We need a seal between the elbow housing of a robot arm and its rear cover. Coolant spray and dust must stay out (IP65), and the cover comes off for service.

Take the forearm's roll axis as datum, seen from behind. The cover's edge runs from −57 to 57 mm across and from −86 to 39 mm in height, with 14 mm corners. Its rim is about 3.5 mm wide, with broader pads at the screws. The housing's land is flat and at least 10 mm wide. At the middle of the top, a cable bracket's foot stands on it, 24 mm wide and 2 mm high, with its upper edge at height 35. Four M4 screws stand at ±51 across, at heights 22 and −69. Each gives about 1.3 kN. When they are tight, the cover should stand 0.8 mm off the land.

Nothing moves here. 800 a year.

Four screws have to press a joint some 440 mm long, so the band must be narrow. I make it 4 mm wide, just more than the cover's rim. The rim and its pads press on about 1,780 mm² of rubber, eyes included, and 4 × 1.3 kN gives it 2.9 MPa. A soft nitrile of 50 Shore A should then yield by a fifth, from 1 mm to the 0.8 mm gap; the first covers will show it. A rim and band twice as wide would get little more than half the pressure.

The outside follows the cover's edge, 114 × 125 mm. At the top the inner edge of a band 4 mm wide lies at height 35 and would touch the bracket's foot, with no play for cutting or placing. So that edge is cut back by 0.5 mm over the middle 28 mm; the 3.5 mm left still fills the rim. At each end the cut runs out over 4 mm, because a die's steel rule can't be bent to so small a square step. Round each screw the band swells to an eye with 3.1 mm of rubber about a 4.5 mm hole. The eyes seal the screws and hold the gasket in place while the cover goes on.

It is flat and of one thickness, so a steel-rule die cuts it from sheet in one stroke. Nitrile stands oil and coolant.

The model, in CadQuery:

```python
"""Elbow gasket."""

import cadquery as cq

GASKET, GASKET_WEB = 1, 3.1
GASKET_W = 4  # a band of 50 Shore A that is narrow enough for the screws to squeeze
CLEAR = {3: 3.4, 4: 4.5, 5: 5.5, 6: 6.6, 8: 9}
ELBOW_COVER = (57, -86, 39, 14)  # half width, bottom, top and corner
BRACKET_RELIEF = (14, 0.5, 4)  # half width, depth, and the run of each sloping end


def elbow_cover_outline(inset=0):
    half, low, top, r = ELBOW_COVER
    return (
        cq.Workplane("XY")
        .center(0, (low + top) / 2)
        .rect(2 * (half - inset), top - low - 2 * inset)
        .extrude(GASKET)
        .edges("|Z")
        .fillet(r - inset)
    )


def bracket_relief():
    """It keeps the elbow gasket's band off the foot of the cable bracket; a steel rule can follow its sloping ends."""
    (half, depth, run), edge = BRACKET_RELIEF, ELBOW_COVER[2] - GASKET_W
    return (
        cq.Workplane("XY")
        .polyline([
            (half + 2 * run, edge - depth),
            (half, edge + depth),
            (-half, edge + depth),
            (-half - 2 * run, edge - depth),
        ])
        .close()
        .extrude(GASKET)
    )


ELBOW_COVER_SCREWS = [(51, 22), (-51, 22), (-51, -69), (51, -69)]

screws = cq.Workplane("XY").pushPoints(ELBOW_COVER_SCREWS)

result = (
    elbow_cover_outline()
    .cut(elbow_cover_outline(GASKET_W))
    .union(screws.circle(CLEAR[4] / 2 + GASKET_WEB).extrude(GASKET))
    .cut(screws.circle(CLEAR[4] / 2).extrude(GASKET, combine=False))
    .cut(bracket_relief())
)
```
